Chips from the upright left cutter of a four-side moulder must be caught and led into a 125 mm extraction hose by this hood, which rides on the cutter's slide. From the spindle's axis and the slide's top, the knives sweep a 115 mm circle, the timber passes 57.5 mm behind the axis, the hose comes from the operator's side with its centre 103 mm up, and a separate lift-off cap, 136 mm wide, closes the top at 155 mm, above the spindle's nut. The slide is 128 mm wide and moves between fixed parts of the bed at the same level, which the hood must not rub; it works eight hours a day among flying chips and knots, and 360 are needed a year.

The shape runs from a square room round the cutter to a round hose, which is awkward in sheet but simple for a core. At 360 a year a pattern pays, so I sand-cast it in iron, which also stands up to chips and knots. The mould parts upright through the outlet, and only top and bottom are faced.

The room is 124 mm wide, 4.5 mm clear of the knives on each side. Its open back ends about 15 mm short of the timber. The front leans back and flows into a stub 125 mm outside and 111 mm inside.

Two M8 screws hold a 10 mm sole in front of the cutter, and are reached through the open top. The room's front corners are cut off at a slant, which leaves metal for the cap's two M6 threads. The hood is 145 mm wide, more than the slide, so its underside is relieved by 1 mm where it overhangs the bed.

CAD program (build123d, mm):

```python
"""Left hood. x and y run from the spindle's axis, z from the floor: the slide's top lies at z = 800."""

import math
from collections import namedtuple
from build123d import *

ADD, CUT = Mode.ADD, Mode.SUBTRACT
UP = (0, 0, 1)
DOWN = (0, 0, -1)
RIGHT = (1, 0, 0)
FORE = (0, -1, 0)
AFT = (0, 1, 0)
Screws = namedtuple("Screws", "kind d length grip way places")
CAP = "Cap screw"
BUTTON = "Button screw"
PITCH = {3: 0.5, 4: 0.7, 5: 0.8, 6: 1, 8: 1.25, 10: 1.5, 12: 1.75, 16: 2, 20: 2.5}
CLEARANCE = {3: 3.4, 4: 4.5, 5: 5.5, 6: 6.6, 8: 9, 10: 11, 12: 13.5, 16: 17.5}
COUNTERBORE = {3: 6.5, 4: 8, 5: 10, 6: 11, 8: 15, 10: 18, 12: 20}
DRAFT = 1.1
CAST_STOCK = 3


def about(middle, size):
    return middle - size / 2, middle + size / 2


def aimed(point, way, x_dir=None):
    """The place whose z axis points along way."""
    return Plane(origin=point, x_dir=x_dir or (AFT if abs(Vector(way).X) > 0.99 else Vector(RIGHT) - Vector(way) * Vector(way).X), z_dir=way).location


BED_Z = 800
CUT_R = 57.5
OUTLET_D, OUTLET_BORE = 125, 111  # for 125 mm extraction hose
SLIDE_TOP_W = 128
SIDE_HOOD_W, SIDE_HOOD_Y, SIDE_HOOD_TOP, SIDE_HOOD_TOE, SIDE_OUTLET_Y = 136, (-85, 44), 955, -122, (-205, -150)
LEFT_HOOD = (-77, (0, 903))
HOOD_SOLE_W = SLIDE_TOP_W - 2
SIDE_HOOD_SCREWS = Screws(CAP, 8, 25, 10, DOWN, [(x, -71, BED_Z) for x in (-25, 25)])
HOOD_CAP_T = 7
HOOD_CAP_SCREWS = Screws(BUTTON, 6, 16, HOOD_CAP_T, DOWN, [(x, -76, 0) for x in (-59, 59)])


def turned_by(place, way):
    return tuple(round(v, 12) for v in (place * Pos(way)).position - place.position)


def spot(place, point=(0, 0, 0)):
    return [round(v, 9) for v in (place * Pos(point)).position]


def across(axis, at):
    """The sketch plane square to an axis: y and z across X, x and z across Y, x and y across Z."""
    return {"X": Plane.YZ.offset(at), "Y": Plane.XZ.offset(-at), "Z": Plane.XY.offset(at)}[axis]


def pushed(sketch, axis, span, mode):
    extrude(sketch, span[1] - span[0], dir={"X": RIGHT, "Y": AFT, "Z": UP}[axis], mode=mode)


def outline(points, plane):
    """A closed sketch through (u, v), or (u, v, radius) at a rounded corner."""
    with BuildSketch(plane) as sketch:
        Polygon(*[p[:2] for p in points], align=None)
        for u, v, radius in (p for p in points if len(p) > 2):
            fillet(sketch.vertices().sort_by_distance((u, v, 0))[0], radius)
    return sketch.sketch


def rectangle(us, vs, radius=0):
    return [(u, v, radius) if radius else (u, v) for u, v in ((us[0], vs[0]), (us[1], vs[0]), (us[1], vs[1]), (us[0], vs[1]))]


def prism(points, axis, span, mode=ADD):
    pushed(outline(points, across(axis, span[0])), axis, span, mode)


def block(xs, ys, zs, mode=ADD):
    with Locations((sum(xs) / 2, sum(ys) / 2, sum(zs) / 2)):
        Box(abs(xs[1] - xs[0]), abs(ys[1] - ys[0]), abs(zs[1] - zs[0]), mode=mode)


def boss(d, axis, span, *centres, mode=ADD):
    with BuildSketch(across(axis, span[0])) as sketch:
        with Locations(*map(tuple, centres or [(0, 0)])):
            Circle(d / 2)
    pushed(sketch.sketch, axis, span, mode)


def bore(d, axis, span, *centres):
    boss(d, axis, span, *centres, mode=CUT)


def drafted(points, axis, parting, *ends):
    """A cast form: its outline in the parting plane, drawn with draft to each end."""
    plane = across(axis, parting)
    for end in ends:
        way = (across(axis, end).origin - plane.origin).normalized()
        with BuildPart(mode=Mode.PRIVATE) as half:
            extrude(outline(points, plane) if isinstance(points, list) else plane * points, abs(end - parting), dir=way)
            draft(half.faces().filter_by(plane, reverse=True), Plane(plane.origin, z_dir=way), DRAFT)
        add(half.part)


def spun(points, mode=ADD):
    """A profile of (r, z) turned about z."""
    revolve(outline(points, Plane.XZ), Axis.Z, mode=mode)


def drill(d, places, way, span):
    with Locations(*[aimed(Vector(p) + Vector(way) * (sum(span) / 2), way) for p in places]):
        Cylinder(d / 2, abs(span[1] - span[0]), mode=CUT)


def moved(screws, place):
    return screws._replace(way=turned_by(place, screws.way), places=[tuple(spot(place, p)) for p in screws.places])


def tapped(screws, depth=None):
    drill(screws.d, screws.places, screws.way, (0, depth or screws.length - screws.grip + 2 * PITCH[screws.d]))


def cleared(screws, sunk=0):
    drill(CLEARANCE[screws.d], screws.places, screws.way, (-screws.grip, 0))
    if sunk:
        drill(COUNTERBORE[screws.d], screws.places, screws.way, (-screws.grip - sunk, -screws.grip))


def transition(start, end, d, mode):
    """From a sketch to a round of diameter d in the plane end; each edge of the sketch runs out in an arc."""
    corners = [end.to_local_coords(Vector(v) - start.center(CenterOf.BOUNDING_BOX) + end.origin) for v in start.vertices()]
    angles = sorted(round(math.degrees(math.atan2(p.Y, p.X)), 3) for p in corners)
    with BuildSketch(end) as mouth:
        with BuildLine():
            for first, second in zip(angles, [*angles[1:], angles[0] + 360]):
                CenterArc((0, 0), d / 2, first, second - first)
        make_face()
    loft([start, mouth.sketch], ruled=True, mode=mode)


def spun_outlet(mouth, length):
    """The stub for the hose; its end is drafted both ways from the parting."""
    with BuildPart(mode=Mode.PRIVATE) as stub:
        spun([(0, 0), (OUTLET_D / 2, 0), (OUTLET_D / 2, length - 0.5, 2), (0, length + 3)])
    add(mouth * stub.part)


def hood_planes(outlet):
    """A side hood's leaning front, from its toe, and the plane at which its outlet begins."""
    rise = Vector(0, SIDE_HOOD_Y[0] - SIDE_HOOD_TOE, SIDE_HOOD_TOP - BED_Z)
    return Plane((0, SIDE_HOOD_TOE, BED_Z), RIGHT, Vector(RIGHT).cross(rise)), rise.length, Plane((outlet[0], SIDE_OUTLET_Y[1], outlet[1]), RIGHT, FORE)


def side_hood_form(left, outlet):
    """As cast, without its core. The mould parts upright, through the outlet."""
    right, (face, height, mouth), stock = SIDE_HOOD_W / 2, hood_planes(outlet), CAST_STOCK + 1
    (_, toe, low), (_, brow, high) = (face.from_local_coords((0, v)) for v in (-stock, height + stock))
    with BuildPart() as form:
        drafted([(toe, low), (SIDE_HOOD_Y[1], low), (SIDE_HOOD_Y[1], high), (brow, high)], "X", outlet[0], left, right)
        transition(outline([(outlet[0], 2), (right - 0.5, 4, 5), (right - 0.5, height - 3, 5), (outlet[0], height - 1), (left + 0.5, height - 3, 5), (left + 0.5, 4, 5)], face.offset(-2)), mouth, OUTLET_D, ADD)
        spun_outlet(mouth, SIDE_OUTLET_Y[1] - SIDE_OUTLET_Y[0])
    return form.part


def side_hood_casting(form, outlet):
    (face, height, mouth), inner, (front, back) = hood_planes(outlet), CUT_R + 4.5, SIDE_HOOD_Y
    throat = outline(rectangle(about(0, 2 * inner - 4), (13, height - 14), 8), face.offset(-2))
    with BuildPart() as casting:
        add(form)
        transition(throat, mouth, OUTLET_BORE, CUT)
        extrude(throat, 80, dir=AFT, mode=CUT)
        bore(OUTLET_BORE, "Y", (SIDE_OUTLET_Y[0] - 5, SIDE_OUTLET_Y[1]), outlet)
        prism(rectangle((-inner, inner), (-inner, back + 20), 12), "Z", (BED_Z - 10, BED_Z + SIDE_HOOD_SCREWS.grip), CUT)
        prism([(-inner, back), (-inner, -55, 10), (-40, front + 6, 10), (40, front + 6, 10), (inner, -55, 10), (inner, back)], "Z", (BED_Z + SIDE_HOOD_SCREWS.grip, SIDE_HOOD_TOP + 10), CUT)
    return casting.part


def side_hood(left, outlet):
    """Open toward the timber (+y); its front leans back and flows into the round outlet."""
    xs, ys = (left, SIDE_HOOD_W / 2), (SIDE_HOOD_TOE - 5, SIDE_HOOD_Y[1])
    with BuildPart() as hood:
        add(side_hood_casting(side_hood_form(left, outlet), outlet))
        block(xs, ys, (BED_Z - 10, BED_Z), CUT)
        block(xs, (SIDE_HOOD_Y[0] - 1, ys[1]), (SIDE_HOOD_TOP, SIDE_HOOD_TOP + 10), CUT)
        for edge, sole in zip(xs, about(0, HOOD_SOLE_W)):
            block((edge, sole), ys, (BED_Z, BED_Z + 1), CUT)  # clear of the fixed bed beside the slide
        cleared(SIDE_HOOD_SCREWS)
        tapped(moved(HOOD_CAP_SCREWS, Pos(0, 0, SIDE_HOOD_TOP)))
    return hood.part


result = side_hood(*LEFT_HOOD)
```
